Between the wheels of an off-road carrier, a V-shaped box holds the battery switch and charging socket, and this door covers it. It must keep branches and hands out but let air through. Coordinates: x from the centreline, y rearward from mid-wheelbase, z from the ground. The box's edges lie at x = 602; its opening is 154 mm wide at z = 315, and its sides lean out at 55 degrees to the horizontal up to z = 640. Above that, the edge recedes to x = 564 at z = 715; below z = 365, to x = 585.5 at the bottom. Two hinges with M5 screws sit on the slanted rear edge, 130 and 290 mm up it from its lower corner; their holes are 30 mm in from the edge, 18 mm to each side along it. A latch body, 90 × 42 mm, goes at y = -192, z = 592, with two M4 studs 30 mm above and below. The tyres' flanks are at x = 573. 30 a year.

Door and vents are one piece of 3 mm 5052-H32: the laser cuts the slots together with the outline, so a grille costs no extra part. The air needs no fine filter, only a guard. There are 66 slots, each 3 to 5 mm wide, which stop fingers and twigs and leave about 137 cm² open.

The main face stands at x = 606, so its inside clears the box's edges by 1 mm. It follows the V: 609 mm wide at z = 640, 224 at z = 365. Above, a brow folds in by 26 degrees to x = 572; below, a chin folds in by 18 degrees to x = 590. They follow the receding edges of the box, and the two folds stiffen a wide, slotted sheet.

Along the slanted rear edge are four 6.4 mm holes for pressed-in M5 nuts, as 3 mm is thin for a thread. The latch has a 91 × 43 mm window and two holes for pressed-in studs.

CAD program (CadQuery, mm):

```python
"""Left door."""

import math
import cadquery as cq


def sin(angle): return math.sin(math.radians(angle))


def cos(angle): return math.cos(math.radians(angle))


def tan(angle): return math.tan(math.radians(angle))


def symmetric(*half): return [*half, *((-x, *rest) for x, *rest in reversed(half))]


def shifted(spots, by): return [(x + by[0], y + by[1]) for x, y in spots]


NUT_HOLE = {4: 5.4, 5: 6.4, 6: 8.7, 8: 10.5}  # for self-clinching nuts
BEND_R = 1.5  # inside bend radius, in thicknesses
SKIN_T = 3
BOX_Z, BOX_Y, BOX_ANGLE, DOOR_X = 315, 77, 55, 606
DOOR_TOP_Z, DOOR_FOLD_Z, DOOR_CHIN_Z, DOOR_TOP_X, DOOR_CHIN_X = 709, 640, 365, 572, 590
DOOR_HINGES = (130, 290)
DOOR_LEAF_HOLES = [(30, -18), (30, 18)]  # from the corner, and along the edge
LATCH_AT = (-192, 592)
LATCH_SIZE = (90, 42)
VENTS = [((95, 528), (56, 0), (-36, 40), 5), ((85, 524), (-38, 42), (-42, 0), 5), ((88, 478), (54, 0), (-36, 40), 5),
         ((44, 508), (-41, 45), (0, -52), 6), ((88, 466), (-38, 42), (0, -56), 6), ((44, 448), (-39, 43), (0, -52), 6)]
LATCH_STUDS = [(0, 30), (0, -30)]


def setback(angle, t):
    """From the outside corner of a fold to where its bend begins."""
    return (BEND_R + 1) * t * tan(abs(angle) / 2)


def bend(z, half_width, angle, up, t):
    """A brake bend inward from the door's edge at height z, and the plane of its flange.
    up is 1 at the top edge and -1 at the bottom one. The plane's x runs along the edge, y away from the bend."""
    r = (BEND_R + 1) * t
    piece = (
        cq.Workplane("XY", origin=(DOOR_X - r, 0, z))
        .moveTo(r - t / 2, 0)
        .rect(t, 2 * half_width)
        .revolve(angle, (0, 0), (0, -up))
    )
    flange = cq.Plane(
        origin=(DOOR_X - r + r * cos(angle), 0, z + up * r * sin(angle)),
        xDir=(0, -up, 0),
        normal=(-cos(angle), 0, -up * sin(angle)),
    )
    return piece, flange


def hinge_holes():
    """The screws of the left door's hinges on its face."""
    spots = []
    for along in DOOR_HINGES:
        for n, z in DOOR_LEAF_HOLES:
            y = BOX_Y + (along + z) * cos(BOX_ANGLE) - n * sin(BOX_ANGLE)
            spots.append((-y, BOX_Z + (along + z) * sin(BOX_ANGLE) + n * cos(BOX_ANGLE)))
    return spots


def make_left_door():
    face = cq.Plane(origin=(DOOR_X, 0, 0), xDir=(0, -1, 0), normal=(-1, 0, 0))
    top_angle = math.degrees(math.atan2(DOOR_X - DOOR_TOP_X, DOOR_TOP_Z - DOOR_FOLD_Z))
    chin_angle = math.degrees(math.atan2(DOOR_X - DOOR_CHIN_X, DOOR_CHIN_Z - BOX_Z))
    high, low = DOOR_FOLD_Z - setback(top_angle, SKIN_T), DOOR_CHIN_Z + setback(chin_angle, SKIN_T)
    wide, narrow = (BOX_Y + (z - BOX_Z) / tan(BOX_ANGLE) for z in (high, low))
    latch = (-LATCH_AT[0], LATCH_AT[1])

    door = cq.Workplane(face).polyline(symmetric((narrow, low), (wide, high))).close().extrude(SKIN_T)

    vents = cq.Workplane(face)
    for start, run, stack, count in VENTS:
        start, run, pitch = cq.Vector(*start), cq.Vector(*run), cq.Vector(*stack) * (1 / (count - 0.5))
        for k in range(count):
            slot = [start + pitch * k + step for step in (cq.Vector(), run, run + pitch * 0.5, pitch * 0.5)]
            for side in (1, -1):
                vents = vents.polyline([(side * p.x, p.y) for p in slot]).close()
    door = door.cut(vents.extrude(SKIN_T))

    latch_hole = (
        cq.Workplane(face)
        .center(*latch)
        .rect(LATCH_SIZE[0] + 1, LATCH_SIZE[1] + 1)
        .extrude(SKIN_T)
        .edges("|X")
        .fillet(4.5)
    )
    studs = cq.Workplane(face).pushPoints(shifted(LATCH_STUDS, latch)).circle(4 / 2).extrude(SKIN_T)
    hinges = cq.Workplane(face).pushPoints(hinge_holes()).circle(NUT_HOLE[5] / 2).extrude(SKIN_T)
    door = door.cut(latch_hole).cut(studs).cut(hinges)

    top_bend, brow = bend(high, wide, top_angle, 1, SKIN_T)
    brow_length = (DOOR_TOP_Z - brow.origin.z) / cos(top_angle)
    top_flange = cq.Workplane(brow).rect(2 * wide, brow_length, centered=(True, False)).extrude(SKIN_T)

    chin_bend, chin = bend(low, narrow, chin_angle, -1, SKIN_T)
    chin_length = (chin.origin.z - BOX_Z) / cos(chin_angle)
    chin_flange = (
        cq.Workplane(chin)
        .polyline(symmetric((narrow, 0), (BOX_Y, chin_length)))
        .close()
        .extrude(SKIN_T)
    )
    return door.union(top_bend).union(top_flange).union(chin_bend).union(chin_flange)


result = make_left_door()
```
